- Axle for a small guide roller that carries a sealing strip in a cleanroom slide.
- Datum: the face of the carrier's boss, 5.5 mm in diameter.
- Carrier: a hole 4 mm in diameter and 2 mm deep, then an M3 thread down to 8.5 mm.
- Roller: 12 mm long from the datum, with a ball bearing of 4 mm bore, 9 mm outside and 4 mm width flush in each end. Only the inner rings may be touched.
- A cover wall stands 18.5 mm from the datum.
- Strip pull on the roller: up to 9 N across the pin, at mid-roller.
- Fitted and removed from the outer end only.
- No plating that could flake.
- Quantity: 1,800 a year.

One turned piece serves as axle, retainer and screw, which saves loose parts at 1,800 a year. Stainless 303 turns freely and needs no plating, only passivation.

The 3.99 mm shank slides into the bearings and on into the carrier's 2 mm seat. That seat, not the M3 thread, takes the side load. Even if the 2.3 mm neck behind the seat took all the bending, 9 x 8 = 72 N mm, it would see only 60 MPa.

From shoulder to head is 14.1 mm: 2 mm of seat, 12 mm of roller and 0.1 mm of play, so tightening cannot squeeze the bearings. The 5.5 mm head matches the boss and stays on the inner ring. It is 2 mm thick and ends 14.1 mm from the datum, well short of the wall.

A 1 mm slot takes a screwdriver. A 2.3 mm neck gives the 5 mm M3 end a clean run-out at the shoulder.

CAD program (CadQuery, mm):

```python
"""Roller pin."""

import cadquery as cq

LEAD_IN = 0.3
ROLLER_BEARING = (4, 9, 4)
RELIEF = 0.15
RELIEF_W = 1.1
STRIP_W = 12
PIN_HEAD_D, PIN_HEAD_T, PIN_SEAT, PIN_THREAD_L, PIN_SLOT, PIN_FLOAT = 5.5, 2, 2, 5, 1, 0.1
PIN_D, PIN_L, PIN_NECK_D = ROLLER_BEARING[0] - 0.01, STRIP_W + PIN_SEAT + PIN_FLOAT, 2.3


def turned(profile):
    """The solid of revolution of (radius, z) points."""
    return cq.Workplane("XZ").polyline(profile).close().revolve(360, (0, 0), (0, 1))


def relief(r, z, way):
    """The undercut at a journal's shoulder, as (radius, z) points in the order of rising z."""
    return [(r - RELIEF, z), (r - RELIEF, z + way * RELIEF_W), (r, z + way * RELIEF_W)][::way]


def pin_profile():
    """(radius, z) of a roller pin from its tip; its shoulder is at z = 0."""
    c = LEAD_IN
    return [(0, -PIN_THREAD_L), (1.5 - c, -PIN_THREAD_L), (1.5, c - PIN_THREAD_L), (1.5, -RELIEF_W), (PIN_NECK_D / 2, -RELIEF_W), (PIN_NECK_D / 2, 0), (PIN_D / 2 - c, 0), (PIN_D / 2, c),
            *relief(PIN_D / 2, PIN_L, -1), (PIN_HEAD_D / 2, PIN_L), (PIN_HEAD_D / 2, PIN_L + PIN_HEAD_T - c), (PIN_HEAD_D / 2 - c, PIN_L + PIN_HEAD_T), (0, PIN_L + PIN_HEAD_T)]


slot = cq.Workplane("XY", origin=(0, 0, PIN_L + PIN_HEAD_T)).box(2 * PIN_HEAD_D, PIN_SLOT, 2 * PIN_SLOT)
pin = turned(pin_profile()).cut(slot)

result = pin
```
